We need a tyre for a six-wheeled robot that crosses thorns and stubble and so must not depend on air. It steers by driving its two sides at different speeds, which drags the tyres sideways in every turn.

Datum is the wheel's axis and mid-plane. The rim is glass-filled nylon, 87 mm across in the middle with 0.5° of draft to both sides, and 52 mm wide. It has 16 evenly spaced keys, 4 mm wide, 16 long and 1 high. Rolling radius is 72 mm. The next axle is 167.5 mm away with an equal wheel, and the hull's nearest edge is 32 mm from the mid-plane. Robot and payload weigh 20 kg; a kerb can put 294 N on one wheel. It works from 0 to 35 °C. We use 1,800 a year, and a light wheel matters.

No air and little mass leave a springy structure of rubber. I press it in natural rubber and cure it directly on the primed rim, so that bond and keys together carry the drive torque.

Between rim and tread lie two staggered rings of 16 cells. The staggered webs bend under load instead of standing as stiff spokes. The inner ring is turned so that its webs stand over the rim's keys, where rubber is needed anyway. The cells narrow by 0.75° a side toward the mid-plane, so cores can draw out both ways, and their corners are rounded by 2.8 mm against tearing.

The carcass is 68.5 mm in radius in the middle and 2.5 mm lower at the edges. This crown lets the shoulders slip more easily in a turn. Lugs 2.2 to 3.5 mm high bring the radius to 72 mm. They have 15° flanks and a pattern that repeats six times. Width is the rim's, 52 mm, which leaves 6 mm to the hull. Stiffness under 294 N is to be tested.

The part in build123d (millimetres):

```python
"""Tyre."""

import functools
import math
from build123d import *

TYRE_R = 72
TYRE_W = 52
RIM_R, CARCASS_R, CROWN = 43.5, 68.5, 2.5
CELLS, CELL_R = 16, 2.8
CELL_DRAFT = 0.75  # the cells narrow toward the middle
OUTER_CELL = [(52.7, 0), (57.4, 10), (63.3, 11)]  # half a cell: (from the axis, across)
INNER_CELL = [(57.3, 0), (51.6, 8.9), (45.8, 7.7)]
TREAD_REPEATS = 6
LUG_DRAFT, LUG_SINK = 15, 1.4
CAP_H, CAP_DRAFT = 0.9, 30
CENTRE_LUGS = [
    (2.4, [(-2.8, 28), (-8.4, 20.5), (0, 16.5), (8.4, 20.5), (2.8, 28)], None),
    (3.5, [(0, -0.5), (5.4, 3), (0, 10.5), (-5.4, 3)], None),
    (2.2, [(-3, -10.4), (3, -10.4), (3, -3.6), (-3, -3.6)], None),
    (2.4, [(-7.6, -28), (7.6, -28), (8.4, -20), (4.6, -14.4), (-4.6, -14.4), (-8.4, -20)],
     [(-2.5, -24), (2.5, -24), (6.6, -19.8), (3.8, -15.8), (-3.8, -15.8), (-6.6, -19.8)]),
]
PAIRED_LUGS = [
    (3.3, [(9.6, 19), (6, 10.4), (0.2, 18.2), (6.6, 22.8)], None),
    (3.5, [(0.4, -11.8), (11.8, -5.8), (7.6, -0.2), (0.4, -3.9)], None),
    (2.4, [(7.2, 28), (22, 9), (29.2, 12.8), (17.6, 28)], [(14.2, 24), (13.3, 23), (22.4, 11), (27, 13.4), (21.8, 20.6)]),
]
BAR_LUG = (2.6, [(10.3, 4), (23.3, -12), (27.4, -4), (14.4, 12)], [(12, 4), (21.6, 1), (14.7, 9.6)])
KEY_W, KEY_L, KEY_H = 4, 16, 1  # keys on the rim, under the tyre's webs
RIM_DRAFT = 0.5


def mirrored(half):
    """A whole outline from its half above the x axis."""
    return half + [(x, -y, *rest) for x, y, *rest in half[::-1] if y]


def rounded(corners, radius=0):
    """A sketch of a polygon; a corner is (x, y), or (x, y, its own radius)."""
    with BuildSketch() as outline:
        Polygon(*[corner[:2] for corner in corners], align=None)
        for x, y, *own in corners:
            if size := own[0] if own else radius:
                fillet(outline.vertices().sort_by_distance((x, y, 0))[0], size)
    return outline.sketch


def rim_drum(inside):
    """Section of the rim's barrel, with draft both ways from its middle, closed by the points inside."""
    end = RIM_R - TYRE_W / 2 * math.tan(math.radians(RIM_DRAFT))
    return [(end, TYRE_W / 2), (RIM_R, 0), (end, -TYRE_W / 2), *inside]


@functools.cache
def rim_keys():
    with BuildPart() as key:
        with BuildSketch():
            with Locations((RIM_R, 0)):
                Rectangle(2 * KEY_H, KEY_W)
        extrude(amount=KEY_L / 2, both=True, taper=1)
    return [key.part.rotate(Axis.Z, k * 360 / CELLS) for k in range(CELLS)]


def lug(height, outline, caps):
    """One lug, standing square on the crown under its middle."""
    along, across = (sum(values) / len(outline) for values in zip(*outline))
    radius = CARCASS_R - CROWN * (across / (TYRE_W / 2)) ** 2
    slope = 2 * CROWN * across / (TYRE_W / 2) ** 2
    foot = Plane(origin=(0, radius, across), x_dir=(-1, 0, 0), z_dir=(0, 1, slope))
    flat = lambda points: [((u - along) * radius / TYRE_R, v - across) for u, v in points]
    with BuildPart() as block:
        with BuildSketch(foot.offset(-LUG_SINK)):
            Polygon(*flat(outline), align=None)
        extrude(amount=height + LUG_SINK, taper=LUG_DRAFT)
        for cap in caps:
            with BuildSketch(foot.offset(height)):
                Polygon(*flat(cap), align=None)
            extrude(amount=CAP_H, taper=CAP_DRAFT)
    return block.part.rotate(Axis.Z, math.degrees(along / TYRE_R))


def tread_lugs():
    """The pattern is its own mirror image, and comes again, turned over, after half a repeat."""
    step = math.pi * TYRE_R / TREAD_REPEATS
    height, outline, cap = BAR_LUG
    bar = lug(height, outline, [cap, [(step - u, -v) for u, v in cap]])
    pairs = [lug(height, outline, [cap] if cap else []) for height, outline, cap in PAIRED_LUGS]
    group = [lug(height, outline, [cap] if cap else []) for height, outline, cap in CENTRE_LUGS]
    group += pairs + [one.mirror(Plane.YZ) for one in pairs]
    repeat = group + [one.rotate(Axis.Y, 180).rotate(Axis.Z, 180 / TREAD_REPEATS) for one in group] + [bar, bar.mirror(Plane.YZ)]
    return [one.rotate(Axis.Z, k * 360 / TREAD_REPEATS) for k in range(TREAD_REPEATS) for one in repeat]


@functools.cache
def tyre_blank():
    """Carcass and tread, still solid."""
    face = TYRE_W / 2
    with BuildPart() as blank:
        with BuildSketch(Plane.XZ):
            with BuildLine():
                Polyline((CARCASS_R - CROWN, face), (0, face), (0, -face), (CARCASS_R - CROWN, -face))
                ThreePointArc((CARCASS_R - CROWN, -face), (CARCASS_R, 0), (CARCASS_R - CROWN, face))
            make_face()
        revolve(axis=Axis.Z)
        add(tread_lugs())
        Cylinder(2 * TYRE_R, TYRE_W, mode=Mode.INTERSECT)
    return blank.part


@functools.cache
def tyre_cells():
    """The two rings of cells, from the outer face to the middle."""
    with BuildPart() as cells:
        with BuildSketch(Plane.XY.offset(TYRE_W / 2)):
            for half, turn in ((OUTER_CELL, 0), (INNER_CELL, 180 / CELLS)):
                with PolarLocations(0, CELLS, turn):
                    add(rounded(mirrored(half), CELL_R))
        extrude(amount=-TYRE_W / 2, taper=CELL_DRAFT)
    return cells.part


@functools.cache
def make_tyre():
    with BuildPart() as tyre:
        add(tyre_blank())
        with BuildSketch(Plane.XZ):
            Polygon(*rim_drum([(0, -TYRE_W / 2), (0, TYRE_W / 2)]), align=None)
        revolve(axis=Axis.Z, mode=Mode.SUBTRACT)
        add(rim_keys(), mode=Mode.SUBTRACT)
        add(tyre_cells(), mode=Mode.SUBTRACT)
        add(tyre_cells().mirror(Plane.XY), mode=Mode.SUBTRACT)
    return tyre.part


result = make_tyre()
```
